A stabiliser bar crosses the rotor head of a small helicopter and carries a paddle at each end. This part is the bar. Distances are from the mast's axis, alike on both sides.

- Bearings in the head: 4 mm bore, at 22 to 26 mm.
- A control frame with 4.05 mm holes holds the bar from 26.5 to 58 mm, with a set screw at 54 mm. The bar is pushed through from one side.
- Paddles: 35 g each, inner face at 252 mm, with an M4 hole 24 mm deep. Their mass centre lies near 296 mm. Their angle is set by turning them and must then stay locked.
- Duty: 1,400 rpm; each paddle lifts up to about 5 N, up and down in every turn.
- Outdoors. Ten a year.

The bar has to slide through the whole head from one side, so it can have no collar or step: it is plain 4 mm rod, cut to 548 mm.

Each end is threaded M4 for 26 mm. It stops 2 mm short of the bottom of the paddle's hole, so the paddle can be turned either way to set its angle. That leaves 4 mm of thread outside the paddle, enough for a thin lock nut.

Each paddle pulls with 0.035 × 147² × 0.296 = 220 N, about 29 MPa in the thread's core. Its lift of 5 N, 238 mm out from the frame, would by itself give 1.2 N m and 190 MPa where the bar leaves the frame. The pull straightens the bar and takes off a good part of that.

Since the bending reverses in every turn, a rust pit could start a crack. I therefore use stainless 304 and need no coating, which would spoil the fit in the bearings.

CAD program (FreeCAD, mm):

```python
"""Flybar. It stands on one end at z = 0 and runs along z; the mast's axis crosses it at z = 274."""

import FreeCAD as App
import Part
from FreeCAD import Vector

FLYBAR_D = 4
FLYBAR_THREAD = 24
PADDLE_X = 252
FLYBAR_LENGTH = 2 * (PADDLE_X + FLYBAR_THREAD - 2)

d = FLYBAR_D
length = FLYBAR_LENGTH

result = Part.makeCylinder(d / 2, length)
Part.show(result)
```
